Please design a holder for two in-line air throttles, so that a setter can turn their knobs from the front of the machine. Quantity: 12 a year.

It hangs under a 25 mm thick plate, which has two Ø4.5 holes at ±6 mm across; screws come down through them. Take the datum on the plate's underside, midway between the holes.

Each throttle's body is 18 long, 15 high and 12 thick, with tube ends that make it 44 long. Two Ø3.4 holes, 11 mm apart, lie 7 mm below the tube's axis. The body reaches 5 mm above that axis and 10 mm below it. The tubes run down to the right at 24° to the horizontal, and the throttles must lie in line with them. Knobs face forward.

A thumb may push on a knob with 30 N. There is 60 mm of height below the datum.

The throttles only need a flat face and four threads, so the part is a plain plate, 24 wide, 48 high and 8 thick, milled from 6061 aluminium and anodised.

Their axes cross the plate's middle 15 and 34 mm below the top. Tilted by 24°, bodies 15 mm high then lie 19 × cos 24° = 17.4 mm apart, which leaves 2.4 mm between them. The M3 threads go right through and follow the same tilt. The lowest leaves about 4 mm of metal to the bottom edge.

Two M4 threads, 11.5 deep, enter the top edge. Their drillings end about 4 mm above the nearest M3 thread.

A 30 N push on the lower knob gives 30 × 34 = 1.0 N·m. The screws stand 4 mm from the plate's rear edge, so each takes about 130 N.

The part in build123d (millimetres):

```python
"""Throttle plate, drawn from the datum with +Y up as it hangs, and +Z forward, toward the knobs; UP and NORTH below are only names for +Z and +Y."""

import math
from build123d import *

UP = (0, 0, 1)
NORTH = (0, 1, 0)
PITCH = {3: 0.5, 4: 0.7, 5: 0.8, 6: 1, 8: 1.25, 10: 1.5, 16: 2}


def grid(xs, ys):
    return [(x, y) for x in xs for y in ys]


def both(size):
    return (-size, size)


def polar(radius, degrees):
    return (radius * math.cos(math.radians(degrees)), radius * math.sin(math.radians(degrees)))


def shifted(points, by):
    return [(x + by[0], y + by[1]) for x, y in points]


def turned_by(points, degrees):
    return [shifted([polar(x, degrees)], polar(y, degrees + 90))[0] for x, y in points]


def level(points, z):
    return [(x, y, z) for x, y in points]


THROTTLE_PLATE = (24, 48, 8)
THROTTLE_PLATE_BOLTS = both(6)
INLINE_AT = grid([0], (-15, -34))
INLINE_TILT = -24
INLINE_BOLTS = grid(both(5.5), [-7])


def facing(origin, way, along=None):
    """A place whose +Z points along way."""
    return Plane(origin, x_dir=along, z_dir=way).location


def block(xs, ys, zs, mode=Mode.ADD):
    with Locations((sum(xs) / 2, sum(ys) / 2, sum(zs) / 2)):
        Box(abs(xs[1] - xs[0]), abs(ys[1] - ys[0]), abs(zs[1] - zs[0]), mode=mode)


def holes(points, way, d, depth):
    """Holes into a face that looks along way."""
    if points:
        with Locations(*[facing(p, way) for p in points]):
            Cylinder(d / 2, depth, align=(Align.CENTER, Align.CENTER, Align.MAX), mode=Mode.SUBTRACT)


def blind_threads(points, way, m, depth):
    holes(points, way, m, depth)
    holes(points, way, m - PITCH[m], depth + 3 * PITCH[m])


def inline_screws():
    return [p for at in INLINE_AT for p in shifted(turned_by(INLINE_BOLTS, INLINE_TILT), at)]


width, height, thickness = THROTTLE_PLATE
with BuildPart() as hanger:
    block(both(width / 2), (-height, 0), both(thickness / 2))
    blind_threads([(x, 0, 0) for x in THROTTLE_PLATE_BOLTS], NORTH, 4, 11.5)
    holes(level(inline_screws(), thickness / 2), UP, 3, thickness)

result = hanger.part
```
